Under a washing drone a level crossbar joins the two landing skids and carries the water hose. This part holds one end of the bar on its skid.

Take the skid's axis as datum. The skid is a smooth 20 mm tube that must not be drilled. The bar crosses it at right angles, 16 mm in diameter, with its axis 64 mm higher. The bar ends 8 mm inward of the skid's axis, and has an upright 3.2 mm hole 19 mm inward of it. Half of the hose's pull, 49 N, presses down here and twists the bar by 0.7 N m; a hard landing also draws the bar along its length with up to 80 N. The ground is 16 mm below the axis. Water, mud and sun are normal. Plan for 8,000 a year.

The skid can't be drilled, so the foot is a split clamp band, 16 mm wide with a 3 mm wall, closed by an M3 screw through two lugs. A hard landing twists it with up to 80 x 0.064 = 5.1 N m; its grip is to be tested.

PA6-GF30 is stiff enough and moulds the whole shape at once. The mould parts at mid-width, with slides for the saddle and the clamp's screw hole.

The bar lies in a half-round saddle 22 mm long, so the downward load rests on the seat and not on a screw. A 2.9 mm tapping screw goes down through the bar's hole into a boss with a 2.55 mm bore, and takes the pull along the bar and its twist.

Between clamp and saddle runs a leaning web, 3 mm thick, with 2.6 mm edges that widen it to 14 mm. This gives stiffness both ways without a thick block that would sink as it cools.

The model, in FreeCAD:

```python
"""Bar post. z along the skid, x inward, y up."""

import math
import FreeCAD as App
import Part
from FreeCAD import Vector

LUG_OUT = 7
LUG_HALF = 5
SLIT = 2
LEG_D = 20
SKID_X = 240
SKID_Z = 16
BAR_D = 16
BAR_HEIGHT = 80
BAR_SCREW_X = 221
CLIP_W = 16


def tan(a):
    return math.tan(math.radians(a))


def outline(corners, inset=0.0, z=0.0):
    """A wire at height z round anticlockwise corners (x, y, radius), moved inward by inset."""
    spots, arcs = [Vector(c[0], c[1], z) for c in corners], []
    for k, corner in enumerate(corners):
        a = (spots[k] - spots[k - 1]).normalize()
        b = (spots[(k + 1) % len(spots)] - spots[k]).normalize()
        turn = math.atan2(a.cross(b).z, a.dot(b))
        inward = Vector(-a.y - b.y, a.x + b.x, 0).normalize()
        tip = spots[k] + inward * (inset / math.cos(turn / 2))
        if len(corner) < 3 or not corner[2]:
            arcs.append([tip])
            continue
        hand = math.copysign(1, turn)
        r = max(corner[2] - hand * inset, 0.2)
        reach = r * abs(math.tan(turn / 2))
        arcs.append([tip - a * reach, tip + inward * (hand * r * (1 / math.cos(turn / 2) - 1)), tip + b * reach])
    edges = []
    for before, arc in zip(arcs[-1:] + arcs, arcs):
        if (arc[0] - before[-1]).Length > 1e-6:
            edges.append(Part.LineSegment(before[-1], arc[0]).toShape())
        if len(arc) == 3:
            edges.append(Part.Arc(*arc).toShape())
    return Part.Wire(edges)


def oblong(x0, x1, y0, y1, r=0):
    return [(x0, y0, r), (x1, y0, r), (x1, y1, r), (x0, y1, r)]


def slab(corners, z0, z1, draft=0.0, inset=0.0, part=None):
    """A prism from z0 to z1 that narrows by draft away from z0, or both ways from the parting height."""
    widest = z0 if part is None else part
    levels = sorted({z0, widest, z1})
    return Part.makeLoft([outline(corners, inset + abs(z - widest) * tan(draft), z) for z in levels], True, True)


def peg(d, y0, y1, x, draft=0.0):
    """A round boss or core pin along y, d across at y0, that narrows by draft toward y1."""
    base, way = Vector(x, y0, 0), Vector(0, math.copysign(1, y1 - y0), 0)
    h = abs(y1 - y0)
    if draft:
        return Part.makeCone(d / 2, d / 2 - h * tan(draft), h, base, way)
    return Part.makeCylinder(d / 2, h, base, way)


def double_cone(r_end, r_mid, w):
    """A round body along z, w long, with radius r_mid at z = 0 and r_end at both ends."""
    lower = Part.makeCone(r_end, r_mid, w / 2, Vector(0, 0, -w / 2))
    upper = Part.makeCone(r_mid, r_end, w / 2)
    return lower.fuse(upper)


def split_ring(d, w, wall=3):
    """A clamp band round a tube of diameter d along z, with two lugs toward +x, before it is bored and slit."""
    r = d / 2 + wall
    band = double_cone(r - w / 2 * tan(1), r, w)
    return band.fuse(slab(oblong(d / 2, d / 2 + LUG_OUT + 4.5, -LUG_HALF, LUG_HALF, 1), -4.5, 4.5, 0.6, part=0))


def ring_cores(d, w):
    """The bore, slit and screw hole of a clamp band."""
    grow = w / 2 * tan(0.55)
    return [double_cone(d / 2 + grow, d / 2, w),
            slab(oblong(0, d / 2 + 14, -SLIT / 2, SLIT / 2), -w / 2 - 1, w / 2 + 1, -0.6, part=0),
            peg(3.4, -8, 8, d / 2 + LUG_OUT)]


POST_X, POST_H = SKID_X - BAR_SCREW_X, BAR_HEIGHT - SKID_Z


def saddle_core(top=POST_H):
    r = BAR_D / 2
    groove = slab([(POST_H - r, -r, r - 0.01), (top + 1, -r), (top + 1, r), (POST_H - r, r, r - 0.01)],
                  POST_X - 13, POST_X + 13)
    # x, y, z of the profile become y, z, x of the part
    groove = groove.rotated(Vector(0, 0, 0), Vector(1, 1, 1), 120)
    return [groove, peg(2.55, POST_H - 7, POST_H - 18.5, POST_X, 1)]


web = [(-5, 10.5), (8.5, 7.5), (POST_X + 9, POST_H - 10), (POST_X - 9, POST_H - 10)]
post = slab(web, -7, 7, 0.6, part=0)
post = post.cut([slab(web, up * 1.5, up * 8, -2, 2.6) for up in (-1, 1)])
post = post.fuse([split_ring(LEG_D, CLIP_W),
                  slab(oblong(POST_X - 11, POST_X + 11, POST_H - 10.5, POST_H - 3, 1), -9, 9, 0.6, part=0),
                  peg(6.6, POST_H - 10, POST_H - 20, POST_X)]).removeSplitter()
post = post.cut(ring_cores(LEG_D, CLIP_W) + saddle_core()).removeSplitter()

result = post
Part.show(result)
```
